This plate divides a small indoor robot: drives and battery below, a spinning rangefinder above. Datum: the plate's centre, x sideways, y rearward, in mm.
- It covers a drum 124.6 across and may be 130 across at most.
- Posts on an 81.4 square: M3 studs, 8 long, pass a 1 mm washer and this plate, and need 4.5 of thread in the posts below.
- Rangefinder feet, moulded: M2.5 at (±25, -28) and (±33, 26.7). Its 32 motor can passes at (0, -41).
- Circuit board below: M2.5 at (±29.5, -17.5) and (±29.5, 46).
- Camera hinge below: M2 at (±5.3, -59.6).
- Leads: a grommet for a 12 hole in a 2 mm panel at (-12, 50.5), and 5 mm leads at (±38, 31).
- It carries 5 N.
- 300 a year.

Everything here is a hole in a flat disc, so I laser-cut it from aluminium 5052-H32 and need no tool.

The grommet asks for 2 mm. The studs agree: 8 - 1 - 2 leaves 5 mm of thread in the lower posts. With 5 N in the middle of the 81.4 mm span, and the motor hole taken off the plate's width, 92 mm remain and the stress is under 2 N/mm².

The disc is 125 mm across and covers the drum by 0.2 mm all round. The motor hole is 33 mm, which leaves 0.5 mm round the can. Post holes are 3.4 mm. The M2.5 holes are 2.9 mm, because their wide patterns must meet pieces made by other processes. The camera's two holes are close together and stay at 2.2 mm. They have the thinnest webs: 1.6 mm to the plate's edge and 1.7 mm to the motor hole.

The part in CadQuery (millimetres):

```python
"""Deck."""

import cadquery as cq

PLATE_D, PLATE_T = 125, 2
POST_XY = 40.7
M2_HOLE = 2.2
M3_HOLE = 3.4
M25_LOOSE = 2.9
CABLE_HOLE = 6
DECK_CABLE_HOLE = (38, 31)
PIVOT_Y = -59.6
BLOCK_SCREW_X = 5.3
LIDAR_Y, MOTOR_Y = 8, -49
FRONT_EAR = (25, -36)
REAR_EAR = (33, 18.7)
CAN_HOLE = 33
LIDAR_SOCKET_X, GROMMET_Y, GROMMET_HOLE = -12, 50.5, 12  # the lidar's socket faces the rear, over the deck
BOARD_X, BOARD_Y = 29.5, (-17.5, 46)


def pair(x, y):
    return [(x, y), (-x, y)]


POSTS = [(POST_XY, POST_XY), (POST_XY, -POST_XY), (-POST_XY, -POST_XY), (-POST_XY, POST_XY)]
LIDAR_EARS = pair(*FRONT_EAR) + pair(*REAR_EAR)
LIDAR_FEET = [(x, LIDAR_Y + y) for x, y in LIDAR_EARS]
BOARD_HOLES = [p for y in BOARD_Y for p in pair(BOARD_X, y)]

deck = (
    cq.Workplane("XY")
    .circle(PLATE_D / 2)
    .extrude(PLATE_T)
    .faces(">Z")
    .workplane(origin=(0, 0, 0))
    .pushPoints([(0, LIDAR_Y + MOTOR_Y)])
    .hole(CAN_HOLE)
    .pushPoints([(LIDAR_SOCKET_X, GROMMET_Y)])  # the lidar's lead
    .hole(GROMMET_HOLE)
    .pushPoints(pair(*DECK_CABLE_HOLE))
    .hole(CABLE_HOLE)
    .pushPoints(POSTS)
    .hole(M3_HOLE)
    .pushPoints(LIDAR_FEET + BOARD_HOLES)
    .hole(M25_LOOSE)
    .pushPoints(pair(BLOCK_SCREW_X, PIVOT_Y))
    .hole(M2_HOLE)
)

result = deck
```
